We need the stationary end of a cable drag chain, 50,000 a year. Measure from the first link's pivot axis and the middle plane.

- **Link:** two ears, R7.5, lie 10 to 11.6 mm from the middle. Each has a 5.3 mm pin, centred 0.1 mm below the axis, its tip at 13.2 mm, the leading half ramped down to 12.5. Outside the ears, the link's side plates begin 7.9 mm from the axis. It must snap in by hand, pushed lengthwise.
- **Stops:** each ear is notched outside radius 5 mm, from 9.65° below the line toward the bracket to 70° above it. Use the notch to stop the link at 0.35° and 60° above straight.
- **Frame:** flat, 7.5 mm below the axis, for M3 countersunk screws to ISO 7046.
- **Cables:** a 17 x 8 mm bundle passes between the ears, no lower than 5 mm below the axis.
- **Loads:** 20 N lengthwise, either way, with 0.3 Nm at the pivot.

Ungreased, dusty, 0 to 60 °C; trough 30 mm wide.

The notch spans 79.65° and the link may swing 59.65°, so a 20° tooth fills the difference. It stands on the inside of each outer ear and starts at radius 5.2 mm, clear of the notch's hub.

The ears begin 11.8 mm from the middle, 0.2 mm outside the link's, and are 1.7 mm thick, which makes 27 mm overall. Each has a 5.5 mm hole and a groove that leads to it. The groove's floor is at 12.65 mm at the ear's edge, so the pin's low half enters. At the hole it is at 12.4 mm, so the tall half snaps out 0.8 mm behind it.

The base is 2.5 mm thick, with its top 5 mm below the axis. Three 3.4 mm holes, one in front and two behind, are countersunk to 6.5 mm, and the heads sink below the cables.

It is injection moulded in PA6-GF30, stiff enough for the stops and able to run dry. Channel and screw holes draw upward; slides form the ears.

The part in FreeCAD (millimetres):

```python
"""Fixed bracket."""

import FreeCAD as App
import Part
from FreeCAD import Vector
from math import asin, cos, degrees, radians, sin, sqrt, tan

PITCH = 18
WIDTH, HEIGHT = 27, 15
PASSAGE_W, PASSAGE_H = 20, 10
BEND_R = 18
PLAY = 0.2  # running fits
DRAFT = 0.5
EDGE_R = 0.3
ROOT_R = 0.5  # inside corners of the channel
INNER_EAR = 1.6
SEAM = 0.4  # between an ear and its neighbour's shoulder
HOLE_D = 5.5
PIN_SUNK = 0.3
PIN_CATCH = 0.8  # how far the pin snaps out behind the lead-in groove
GROOVE_SLOPE = 3  # degrees
HUB_R = 5
TOOTH = 20  # degrees
CROSSBAR_W = 9
BAR_R = 0.6
BRACKET_L = 23
BASE_FROM = 7
TIP_H, TIP_R = 6, 1
FIXED_CHEEK_H, FIXED_SLOPE_FROM = 11, 11
ROOT_TO = 10.5  # the wall has its full thickness this far
STOP_POST_H = 9  # carries the fixed bracket's tooth
SCREW_D, SINK_D = 3.4, 6.5  # M3 clearance to ISO 273; ISO 7046 heads sink below the cables
SCREW_FROM, SCREW_ALONG, SCREW_ACROSS = 11.5, 7, 10
SWING = round(2 * degrees(asin(PITCH / 2 / BEND_R)))
TAPER = tan(radians(DRAFT))
EAR_R = HEIGHT / 2
SHOULDER_R = EAR_R + SEAM
SHOULDER_END = (PITCH - CROSSBAR_W) / 2
BAR_T = (HEIGHT - PASSAGE_H) / 2
Y_IN, Y_OUT = PASSAGE_W / 2, WIDTH / 2
Y_LAP = Y_IN + INNER_EAR
Y_TIP = Y_OUT - PIN_SUNK
OUTWARD = Vector(0, -1, 0)  # from the middle to the near side plate


def prism(points, along):
    """The polygon through the points, extruded along a vector."""
    return Part.Face(Part.makePolygon(points + points[:1])).extrude(along)


def polar(r, angle):
    return Vector(r * cos(radians(angle)), 0, r * sin(radians(angle)))


def sector(hub, start, end, corner_r):
    """A wedge about the pivot, from the hub to beyond the ear."""
    wedge = prism([Vector(0, 0, 0), polar(HEIGHT, start), polar(HEIGHT, end)], OUTWARD * Y_OUT)
    wedge = wedge.cut(Part.makeCylinder(hub, Y_OUT, Vector(0, 0, 0), OUTWARD))
    corners = [e for e in wedge.Edges if e.BoundBox.YLength > 1 and e.CenterOfMass.x < EAR_R]
    return wedge.makeFillet(corner_r, corners)


def ear_room():
    """What the neighbour's ear sweeps; the shoulder lies toward +x, and slopes back for the full bend."""
    corner = Vector(SHOULDER_END, 0, EAR_R)
    room = prism([corner, Vector(-HEIGHT, 0, EAR_R), Vector(-HEIGHT, 0, -EAR_R),
                  Vector(SHOULDER_END, 0, -EAR_R), Vector(SHOULDER_END, 0, 0),
                  corner + polar(SHOULDER_END, -SWING)], OUTWARD * Y_OUT)
    return room.fuse(Part.makeCylinder(SHOULDER_R, Y_OUT, Vector(0, 0, 0), OUTWARD)).removeSplitter()


def outer_ear_cut():
    """Taken from a full side plate, it leaves an outer ear with its lead-in groove and stop tooth."""
    cut = ear_room().cut(sector(HUB_R + PLAY, -TOOTH / 2, TOOTH / 2, EDGE_R))
    inside = prism([Vector(-HEIGHT, 0, -HEIGHT), Vector(HEIGHT, 0, -HEIGHT),
                    Vector(HEIGHT, -Y_LAP - PLAY + HEIGHT * TAPER, -HEIGHT),
                    Vector(-HEIGHT, -Y_LAP - PLAY - HEIGHT * TAPER, -HEIGHT)], Vector(0, 0, 2 * HEIGHT))
    cut = cut.common(inside)
    floor, slope = PIN_CATCH - Y_TIP, tan(radians(GROOVE_SLOPE))
    low = -HOLE_D / 2
    groove = prism([Vector(0, -Y_IN, low), Vector(-SHOULDER_R, -Y_IN, low),
                    *[Vector(x, floor + (x + HOLE_D / 2) * slope, low) for x in (-SHOULDER_R, 0)]],
                   Vector(0, 0, HOLE_D))
    return cut.fuse(groove).removeSplitter()


def channel(half, start):
    """The drafted room between two side plates, open toward +z, from start to the bracket's tip."""
    floor, mouth = -PASSAGE_H / 2, half + HEIGHT * TAPER
    corners = [(-half, floor), (half, floor), (mouth, floor + HEIGHT), (-mouth, floor + HEIGHT)]
    return prism([Vector(start, y, z) for y, z in corners], Vector(BRACKET_L - start, 0, 0))


def bracket_base():
    """The base and its three screw holes."""
    top = BAR_T - EAR_R
    base = Part.makeBox(BRACKET_L - BASE_FROM, PASSAGE_W, BAR_T, Vector(BASE_FROM, -Y_IN, -EAR_R))
    base = base.makeFillet(BAR_R, [e for e in base.Edges if abs(e.CenterOfMass.x - BASE_FROM) < 0.01
                                   and abs(e.CenterOfMass.z - top) < 0.01])
    holes = [(SCREW_FROM, 0), *[(SCREW_FROM + SCREW_ALONG, s * SCREW_ACROSS / 2) for s in (-1, 1)]]
    for x, y in holes:
        base = base.cut(Part.makeCylinder(SCREW_D / 2, BAR_T, Vector(x, y, -EAR_R)))
        base = base.cut(Part.makeCone(0, SINK_D / 2, SINK_D / 2, Vector(x, y, top - SINK_D / 2)))
    return base


def bracket_cheek(high, slope_from):
    """The near cheek before its ear is cut: round at the pivot, then level, then sloping to the tip."""
    level = high - EAR_R
    corners = [(0, -EAR_R), (BRACKET_L, -EAR_R), (BRACKET_L, TIP_H - EAR_R), (slope_from, level),
               (sqrt(EAR_R**2 - level**2), level)]
    points = [Vector(x, -Y_IN, z) for x, z in corners]
    ear = Part.Arc(points[-1], Vector(-EAR_R, -Y_IN, 0), points[0]).toShape()
    outline = Part.Wire(Part.makePolygon(points).Edges + [ear])
    cheek = Part.Face(outline).extrude(OUTWARD * (Y_OUT - Y_IN))
    cheek = cheek.makeFillet(TIP_R, [e for e in cheek.Edges if e.BoundBox.YLength > 1
                                     and e.CenterOfMass.x > EAR_R and e.CenterOfMass.z > BAR_T - EAR_R])
    cheek = cheek.makeFillet(EDGE_R, [e for e in cheek.Edges if e.CenterOfMass.y < -Y_OUT + 0.01])
    for start, half in ((-HEIGHT, Y_IN), (ROOT_TO, Y_LAP)):
        cheek = cheek.cut(channel(half, start))
    root = [e for e in cheek.Edges if abs(e.CenterOfMass.y + Y_LAP) < 0.01
            and abs(e.CenterOfMass.z - (BAR_T - EAR_R)) < 0.01]
    return cheek.makeFillet(ROOT_R, root)


cheek = bracket_cheek(FIXED_CHEEK_H, FIXED_SLOPE_FROM)
cheek = cheek.cut(outer_ear_cut())
cheek = cheek.cut(Part.makeCylinder(HOLE_D / 2, WIDTH, Vector(0, -WIDTH, 0), Vector(0, 1, 0)))
# Above the stop tooth the cheek is thin
cheek = cheek.cut(Part.makeBox(ROOT_TO, Y_LAP + PLAY, HEIGHT, Vector(0, -Y_LAP - PLAY, STOP_POST_H - EAR_R)))
far_cheek = cheek.mirror(Vector(0, 0, 0), Vector(0, 1, 0))

result = bracket_base().multiFuse([cheek, far_cheek]).removeSplitter()
Part.show(result)
```
